A ring of Ø50 tube, 426 mm in mean radius, lies level on top of a robot frame and is propped from the frame's upright tubes; this prop is needed 40 times a year. Take the ring's centre as datum. The upright is a Ø30 × 2 tube whose axis passes (525, -88, -198) and leans 23° inward from vertical. The prop runs from there towards the ring's axis at 48° round from the x direction, on the same side as the upright.

The robot's jerks put about 200 N along it, either way. In transport people grab it, with up to 400 N sideways at its middle. It is in full view and is wiped clean.

The jerks hardly matter here: 200 N on a 12 mm rod is under 2 MPa. The hand that grabs it sets the size. With both ends welded, 400 N at the middle of 315 mm gives 400 × 315/8 = 15.8 N m, or 93 MPa in a 12 mm rod of 304. An 8 mm rod would see 313 MPa and stay bent.

Solid rod needs no end caps and holds no water. I saw each end flat, so that the cut lies tangent to its tube: 46° from square at the upright and 59° at the ring. The second cut is turned about 160° round the rod from the first, so the saw stop needs an angle mark. A coped end would fit closer, but on a rod this thin the weld fills the small wedge beside a flat cut. The length between the cuts, on the axis, is 315 mm.

The part in build123d (millimetres):

```python
"""Knee brace right. It lies along z, with the middle of its cut at the upright on the origin.
The places it is worked out from have their heights from the floor, 1990 below the ring's centre."""

import math
from functools import cache
from build123d import *

DECK = 760
ARC_CENTRE = -1883
OUTER_R = 2620
OUTER_D = 30
CHORD_SPREAD = 88
BRACE_D = 12
ROOT_GAP = 0.2
KNEE_ANGLE, KNEE_SPAN = 23.2, 48
RING_R, RING_D, RING_Z = 426, 50, 1990
Z = Vector(0, 0, 1)
UP = (Align.CENTER, Align.CENTER, Align.MIN)


def sin(a):
    return math.sin(math.radians(a))


def cos(a):
    return math.cos(math.radians(a))


def polar(r, a, z=0):
    return Vector(r * cos(a), r * sin(a), z)


def facing(at, way, across=None):
    """A place whose z axis points the given way."""
    return Plane(at, x_dir=across, z_dir=way).location


def point(place, *at):
    return (place * Pos(*at)).position


def axis(place, way=Z):
    return point(place, way) - place.position


def round_tube(d, wall, length):
    with BuildPart() as p:
        Cylinder(d / 2, length, align=UP)
        if wall:
            Cylinder(d / 2 - wall, length, align=UP, mode=Mode.SUBTRACT)
    return p.part


def mitred(d, wall, length, start, end):
    """A length of rod or tube along z between two saw cuts, each given by its normal."""
    with BuildPart() as p:
        with Locations((0, 0, -2 * d)):
            add(round_tube(d, wall, length + 4 * d))
        split(bisect_by=Plane((0, 0, 0), z_dir=start), keep=Keep.TOP)
        split(bisect_by=Plane((0, 0, length), z_dir=end), keep=Keep.BOTTOM)
    return p.part


def brace_between(a, a_way, a_r, b, b_way, b_r):
    """A rod that aims from a to b, both on tube axes, and is cut tangent to each tube: its place, length and the two cuts.
    An end with radius 0 is cut to a flat face, whose normal is given."""
    way = (b - a).normalized()
    normals = [(way - w * way.dot(w)).normalized() if r else w for w, r in ((a_way, a_r), (b_way, b_r))]
    start, end = a + way * (a_r / way.dot(normals[0])), b - way * (b_r / way.dot(normals[1]))
    place = facing(start, way, way.cross(Z))
    return place, (end - start).length, *[axis(place.inverse(), n) for n in normals]


def on_arc(radius, a, y=0):
    return Vector(ARC_CENTRE + radius * cos(a), y, DECK + radius * sin(a))


def arc_way(a):
    return Vector(-sin(a), 0, cos(a))


def brace_to_ring(a, a_way, a_r, azimuth):
    """A rod that aims at the top ring's axis and is cut tangent to the ring where it meets it."""
    end = polar(RING_R, azimuth, RING_Z)
    way = (end - a).normalized()
    for _ in range(20):
        inward = polar(RING_R, math.degrees(math.atan2(end.Y, end.X)), RING_Z) - end
        end += way * (inward.length - RING_D / 2 - ROOT_GAP / 2)
    return brace_between(a, a_way, a_r, end, inward.normalized(), 0)


def knee_brace(side):
    return brace_to_ring(on_arc(OUTER_R, KNEE_ANGLE, side * CHORD_SPREAD), arc_way(KNEE_ANGLE), (OUTER_D + ROOT_GAP) / 2, side * KNEE_SPAN)


@cache
def make_knee_brace_right():
    return mitred(BRACE_D, 0, *knee_brace(-1)[1:])


result = make_knee_brace_right()
```
